A gas spring holds up the front hood of an oven, and its lower eye needs a fixed pivot on the steel frame. The frame offers a flat 6 mm steel lug with at least 16 mm of face all round the pivot axis. Measured from that face, the middle of the eye lies 40 mm out; the eye is 10 mm thick and turns about 12° on a shoulder screw with a 10 mm shoulder, 12 mm long, and an M8 thread 13 mm long. The spring pushes with up to 700 N, square to the axis. During assembly a deck is lowered past the pivot; its notch is 28 mm wide, centred on the axis, and reaches to 36.5 mm from the lug. The place is dry and indoors, and we need 80 a year.

The screw's 12 mm shoulder should sit evenly about the eye, so its seat belongs 6 mm short of the eye's middle. That makes the boss 34 mm long and leaves 1 mm of play on each side of the eye.

A plain round bar does the job: sawn from bright S355, drilled and tapped at one end, welded to the lug. The load bends it most at the weld: 700 N × 40 mm = 28 N m. With 20 mm diameter the section modulus is 785 mm³, so the stress is 36 MPa. That diameter also leaves 4 mm on each side in the deck's notch and at least 6 mm of lug round it for the weld.

The M8 hole is 18 mm deep, 5 mm more than the screw's thread, and stops 16 mm before the lug, so the root stays solid.

CAD program (OpenSCAD, mm):

```openscad
// Spring boss. Welded on the lug, it carries the gas spring's foot close to its eye.

$fn = 96;

SPRING_PIVOT = [10, 12, 8, 13];
SPRING_BOSS = [20, 34];
eps = 0.01;

across = SPRING_BOSS[0];
length = SPRING_BOSS[1];

// Cylinder along z, from span[0] to span[1].
module rod(d, span) {
    translate([0, 0, span[0]])
        cylinder(d = d, h = span[1] - span[0]);
}

difference() {
    rod(across, [0, length]);
    rod(SPRING_PIVOT[2], [length - 18, length + eps]);  // M8
}
```
